Needed: the cylinder of a single-acting lift ram for a pallet stacker, standing upright. Heights are from its lower end.

- Below, a steel base with a 49.9 mm spigot, 12 mm long, enters the cylinder. The joint is permanent and its outer groove will be cut to suit.
- The piston runs on a 50 mm seal and guide bands. It is 138 mm long, rests on the spigot and travels 757 mm, until it meets a gland that closes the top.
- The gland is made to suit and must come off for new seals. The piston goes in from above.
- The seal sits 8 to 16 mm above the piston's lower end, and there is oil only beneath it.
- Pressure is 180 bar, with a proof test at 270. The piston can push the gland with 35 kN.
- Moving parts leave a radius of 50 mm round the axis.
- 800 a year.

The length follows from the stack: 12 + 138 + 757 = 907 mm. The bore is 50 mm for the seal, and honed cylinder tube comes with that surface finished, so the lathe only works the ends.

With 60 mm outside, the wall is 5 mm. Hoop stress is 18 x 50/(2 x 5) = 90 MPa at work and 135 MPa at proof, in weldable S355.

The gland screws on to an M60 x 1.5 thread, 34 mm long, so it can be removed. The thread is outside, which leaves the bore smooth to the end. The seal never rises that far, so the thread sees only the piston's pull: 35 kN at work, about 51 MPa at its root, and 53 kN, about 76 MPa, when the proof test holds the piston against the gland. S355 bears both.

A 3 mm long cone opens the bore to 52 mm at the top and squeezes the seal in without cutting it. The lower end is bevelled at 30 degrees for a full weld, with a 1 mm nose that meets the base.

CAD program (CadQuery, mm):

```python
"""Ram barrel. Its lower end is at z = 140, so heights from that end are z - 140."""

import math
import cadquery as cq

LIFT = 1514
STROKE = LIFT / 2
RAM_BORE = 50
RAM_D = 60
BARREL_Z = 140
PISTON_Z = 152
WELD_LAND = 1
WELD_ANGLE = 30
PISTON_LENGTH = 138
PISTON_TOP = PISTON_Z + PISTON_LENGTH
BARREL_TOP = PISTON_TOP + STROKE
SEAL_LEAD = 3
TOP_CHAMFER = 1.2

WELD_ROOT = RAM_BORE + 2 * WELD_LAND
WELD_BEVEL = (RAM_D - WELD_ROOT) / 2 * math.tan(math.radians(WELD_ANGLE))

# Half section (radius, z): up the outer skin, then down the bore
profile = [
    (WELD_ROOT / 2, BARREL_Z),
    (RAM_D / 2, BARREL_Z + WELD_BEVEL),
    (RAM_D / 2, BARREL_TOP - TOP_CHAMFER),
    (RAM_D / 2 - TOP_CHAMFER, BARREL_TOP),
    (RAM_BORE / 2 + 1, BARREL_TOP),
    (RAM_BORE / 2, BARREL_TOP - SEAL_LEAD),
    (RAM_BORE / 2, BARREL_Z),
]

result = (
    cq.Workplane("XZ")
    .polyline(profile)
    .close()
    .revolve(360, (0, 0, 0), (0, 1, 0))
)
```
